Between a robot's round tower and its domed head sits a ring that centres both and holds the tower's shell down. Heights count from the tower's top plate, angles from the right as seen from the front, with 90° at the rear.

- Top plate: M4 threads 117 mm from the axis at 30°, 150° and 270°. Sensors at 90°, 210° and 330° reach out to 117 mm.
- Shell: 1.5 mm sheet, 138 mm outside radius, upper edge at 8 mm. M3 screws enter at 80° and 100°, height 4. An earth stud with its nut needs 12 mm of width at 115°, at the same height.
- Dome: 3 mm plastic, lower edge at 16 mm, inside radius 137.5 there, narrowing by 3° upward. M4 screws enter at 25°, 90° and 155°, height 21.5, and are undone at each service.
- Load: the 2 kg head shakes with about 60 N sideways.
- 150 a year.

The ring needs radial holes, nut pockets, sloping seats and inner lugs. A mould would need slides for these, and milling many set-ups. At 150 a year I print it in PA12 and paint it.

A spigot of 135.7 mm radius drops into the shell with 0.8 mm of play, and a lip of 138 mm lies on the shell's edge. Three lugs, 6 mm thick, take the M4 screws that pull the ring down on the top plate.

Above the lip, a collar of 136 mm radius and 5 mm wall rises inside the dome and ends in a chamfer, which guides the dome on. Small pads reach to 0.1 mm from dome and shell, so their screws don't bend the covers inward.

The dome's screws go into heat-set brass inserts in 5 mm holes, since they are undone often. The shell's M3 nuts sit in pockets that stop them turning. The spigot is cut away over 12 mm for the earth stud. The bore, 131 mm in radius, clears the sensors.

CAD program (CadQuery, mm):

```python
"""Neck ring. Centres and clamps the shell, and centres the dome by the collar. Here z counts from the floor: the top plate's upper face lies at 1493."""

import math
import cadquery as cq

CLEAR = {3: 3.4, 4: 4.5, 5: 5.5, 6: 6.6}  # clearance holes, ISO 273
INSERT_HOLE = 5  # for heat-set inserts M4, whose knurls are larger and left out
WALL = 3
CORE_DRAFT = 3
TOWER_R = 138
TOWER_T = 1.5
TOWER_TOP = 1501
WINDOWS = (0, 120, 240)
SHELL_PLAY = 0.8
SPINE_TOP = 1491
TOP_T = 2
TOP_SCREW_R = 117
NECK_H, NECK_R, NECK_BORE, NECK_LUG = 8, 136, 131, 6
SHELL_SCREWS, SHELL_EARTH, DOME_SCREWS = (80, 100), 115, (25, 90, 155)  # angles of the screws at the back
NUT_SEAT, SHELL_SEAT = 133, 136.4  # radii at which they clamp
DOME_LIP = 2.5
DOME_LIP_H = 11
NECK_Z = SPINE_TOP + TOP_T
DOME_BASE = TOWER_TOP + NECK_H


def tan(degrees):
    return math.tan(math.radians(degrees))


def polar(radius, degrees):
    return radius * math.cos(math.radians(degrees)), radius * math.sin(math.radians(degrees))


NECK_SCREWS = [polar(TOP_SCREW_R, turn - 90) for turn in WINDOWS]


def radial(angle, radius, z, draft=0):
    """A plane on the tower's side, facing out."""
    return cq.Plane(cq.Location((0, 0, 0), (0, 0, 1), angle) * cq.Location((radius, 0, z), (0, 1, 0), 90 - draft))


SHELL_SCREW_PLANES = [radial(angle, TOWER_R, (NECK_Z + TOWER_TOP) / 2) for angle in SHELL_SCREWS]
SHELL_EARTH_PLANE = radial(SHELL_EARTH, TOWER_R, (NECK_Z + TOWER_TOP) / 2)
DOME_SCREW_Z = DOME_BASE + DOME_LIP_H / 2
DOME_SCREW_PLANES = [radial(angle, TOWER_R + DOME_LIP - DOME_LIP_H / 2 * tan(CORE_DRAFT), DOME_SCREW_Z, CORE_DRAFT) for angle in DOME_SCREWS]

spigot, lip, top = TOWER_R - TOWER_T - SHELL_PLAY, TOWER_TOP + TOWER_T, DOME_BASE + DOME_LIP_H + 1
ring = (
    cq.Workplane("XZ")
    .polyline([(NECK_BORE, NECK_Z), (spigot - 1, NECK_Z), (spigot, NECK_Z + 1), (spigot, TOWER_TOP), (TOWER_R, TOWER_TOP), (TOWER_R, lip), (NECK_R, lip + 1),
               (NECK_R, top - 2.5), (NECK_R - 2, top), (NECK_BORE, top)])
    .close()
    .revolve(360, (0, 0), (0, 1))
)

# lugs on the top plate
lugs = (
    cq.Workplane("XY", origin=(0, 0, NECK_Z))
    .polarArray(TOP_SCREW_R + 4, WINDOWS[0] - 90, 360, len(WINDOWS))
    .rect(24, 16)
    .extrude(NECK_LUG)
    .edges("|Z")
    .fillet(3)
)
lug_holes = cq.Workplane("XY", origin=(0, 0, NECK_Z)).pushPoints(NECK_SCREWS).circle(CLEAR[4] / 2).extrude(NECK_LUG)
ring = ring.union(lugs.cut(lug_holes))

for angle in DOME_SCREWS:
    ring = ring.union(cq.Workplane(radial(angle, NECK_BORE + 1, DOME_SCREW_Z)).circle(5.5).extrude(-5))
for plane in DOME_SCREW_PLANES:
    ring = ring.union(cq.Workplane(plane).workplane(offset=-WALL - 0.1).circle(4).extrude(-2))
for plane in SHELL_SCREW_PLANES:
    ring = ring.union(cq.Workplane(plane).workplane(offset=SHELL_SEAT - TOWER_R).circle(2.99).extrude(-2))  # just clear of the spigot's chamfer

ring = ring.cut(cq.Workplane(SHELL_EARTH_PLANE).box(TOWER_TOP - NECK_Z, 12, 20))  # room for the shell's earth stud
for plane in DOME_SCREW_PLANES:
    ring = ring.cut(cq.Workplane(plane).circle(INSERT_HOLE / 2).extrude(20, both=True))
for plane in SHELL_SCREW_PLANES:
    ring = ring.cut(cq.Workplane(plane).circle(CLEAR[3] / 2).extrude(12, both=True))
    ring = ring.cut(cq.Workplane(plane).workplane(offset=NUT_SEAT - TOWER_R).rect(9, 5.8).extrude(-4))  # keeps the nut from turning

result = ring
```
